- Insulates one stator tooth from its coil, and carries the coil's two ends to a ring board.
- Datum: x is the radius from the motor's axis, along the tooth; z = 0 is mid-stack.
- Tooth: 6 mm wide, 48 mm long, free from x = 23.1 to 33. The bobbin slides on from outside.
- Coil: 45 turns of wire 0.75 mm over its enamel. Twelve teeth stand 30° apart, so each coil has 15° to either side.
- Coil pins: 1 mm across, 7.8 mm long, with a knurled foot, at x = 22.65, y = ±2.8.
- Board: underside at z = 32.5, 1.6 mm thick, with a 1.8 mm locating hole at x = 22.65, y = 0.
- Room: z = -31 to 37; a rotor 42.3 mm across passes inside.
- 200 V system, winding near 125 °C, flame class V-0, later potted.
- 240,000 a year.

240,000 a year and thin insulating walls call for injection moulding. PBT with 30% glass, V0 grade, is stiff enough for winding and meets the flame class.

Wire needs the slot more than plastic does, so the barrel walls beside the tooth are 0.8 mm and the cheeks 0.9 mm. That leaves 7.9 mm between cheeks, up to ten turns a layer. The window has 0.1 mm of play on each side of the tooth and 0.5 mm at each end, for variation in the stack. Barrel corners are rounded to 1.2 mm for the wire. The cheeks thin toward their edges, for draft.

A boss on the inner cheek takes both pins, pressed 3 mm deep into holes 0.01 mm small. Between them a 2 mm standoff sets the board's height and carries a 1.6 mm peg. The peg reaches 0.4 mm beyond the pins, so the board finds its place before any pin must enter a hole.

The model, in build123d:

```python
"""Bobbin."""

import math
from functools import cache
from build123d import *

STACK_L = 48  # each pack is stacked to its height within half a sheet
TEETH = 12
SLOT_SLOPE = math.tan(math.pi / TEETH)
TOOTH_W = 6
SHOE_R = 23.1
YOKE_R = 33
BOBBIN_WALL = 0.8
BOBBIN_PLAY, BOBBIN_END_PLAY = 0.1, 0.5
BOBBIN_END_WALL = 1.4
BOBBIN_CHEEK = 0.9
BOBBIN_CHEEK_GAP = 0.2  # from a cheek to the middle of the slot
BOBBIN_OVERHANG = 6.5
BOBBIN_CORNER = 1.2
BOBBIN_IN, BOBBIN_OUT = SHOE_R + BOBBIN_PLAY, YOKE_R - BOBBIN_PLAY
BOBBIN_L = STACK_L + 2 * BOBBIN_OVERHANG
BARREL_W = TOOTH_W + 2 * (BOBBIN_PLAY + BOBBIN_WALL)
BARREL_L = STACK_L + 2 * (BOBBIN_END_PLAY + BOBBIN_END_WALL)
COIL_IN, COIL_OUT = BOBBIN_IN + BOBBIN_CHEEK, BOBBIN_OUT - BOBBIN_CHEEK
BOSS_T, BOSS_W, BOSS_H = 2.7, 8.6, 3.8  # on the inner cheek: it holds the coil's two pins, and carries the board on a peg between them
COIL_PIN_R, COIL_PIN_SIDE = COIL_IN - 0.1 - BOSS_T / 2, 2.8
COIL_PIN_D = 1
COIL_PIN_DEEP = 3
COIL_PIN_TIGHT = 0.01
STANDOFF_W, STANDOFF_H = 2.2, 2
PEG_D, PEG_H, PEG_TIP = 1.6, 3.2, 1.2  # the pegs enter the board before the pins do
UP = (Align.CENTER, Align.CENTER, Align.MIN)
DOWN = (Align.CENTER, Align.CENTER, Align.MAX)


def tan(degrees):
    return math.tan(math.radians(degrees))


def half_section(points):
    """A sketch of (radius, z) points, to revolve about z."""
    with BuildSketch(Plane.XZ) as section:
        Polygon(*points, align=None)
    return section.sketch


def cheek_outline(inner_face, outer_face):
    """A cheek seen along the stack: it thins toward its edges, for draft."""
    half = min(inner_face, outer_face) * SLOT_SLOPE - BOBBIN_CHEEK_GAP
    thin = inner_face + math.copysign(half * tan(0.6), outer_face - inner_face)
    with BuildSketch() as cheek:
        Polygon((outer_face, -half), (outer_face, half), (thin, half), (inner_face, 0), (thin, -half), align=None)
    return cheek.sketch, half


def barrel_section(radius, build=0):
    with BuildSketch(Plane.YZ.offset(radius)) as section:
        RectangleRounded(BARREL_W + 2 * build, BARREL_L + 2 * build, BOBBIN_CORNER + build)
    return section.sketch


@cache
def bobbin_outside():
    with BuildPart(mode=Mode.PRIVATE) as bobbin:
        for inner_face, outer_face in ((COIL_IN, BOBBIN_IN), (COIL_OUT, BOBBIN_OUT)):
            outline, half = cheek_outline(inner_face, outer_face)
            with BuildPart() as cheek:
                extrude(outline, amount=BOBBIN_L / 2, both=True)
                with BuildSketch(Plane.YZ.offset(BOBBIN_IN - 1)):
                    RectangleRounded(2 * half + 0.02, BOBBIN_L, half - 2.5)
                extrude(amount=BOBBIN_OUT - BOBBIN_IN + 2, mode=Mode.INTERSECT)
        extrude(barrel_section(BOBBIN_IN), amount=BOBBIN_OUT - BOBBIN_IN)
    return bobbin.part


COIL_PINS = [(COIL_PIN_R, side * COIL_PIN_SIDE) for side in (1, -1)]  # the coil's start, and its end


def peg(height):
    """A locating peg with a tapered tip."""
    with BuildPart(mode=Mode.PRIVATE) as body:
        revolve(half_section([(0, 0), (PEG_D / 2, 0), (PEG_D / 2, height - PEG_TIP), (PEG_D / 2 - 0.3, height), (0, height)]), Axis.Z)
    return body.part


top = BOBBIN_L / 2
with BuildPart() as bobbin:
    add(bobbin_outside())
    with BuildSketch(Plane.YZ.offset(BOBBIN_IN)):
        Rectangle(TOOTH_W + 2 * BOBBIN_PLAY, STACK_L + 2 * BOBBIN_END_PLAY)
    extrude(amount=BOBBIN_OUT - BOBBIN_IN, mode=Mode.SUBTRACT)
    with Locations((COIL_PIN_R, 0, top)):
        Box(BOSS_T, BOSS_W, BOSS_H, align=DOWN)
        Box(BOSS_T, STANDOFF_W, STANDOFF_H, align=UP)
    with Locations((COIL_PIN_R, 0, top + STANDOFF_H)):
        add(peg(PEG_H))
    with Locations(*[(*place, top) for place in COIL_PINS]):
        Cylinder((COIL_PIN_D - COIL_PIN_TIGHT) / 2, COIL_PIN_DEEP, align=DOWN, mode=Mode.SUBTRACT)

result = bobbin.part
```
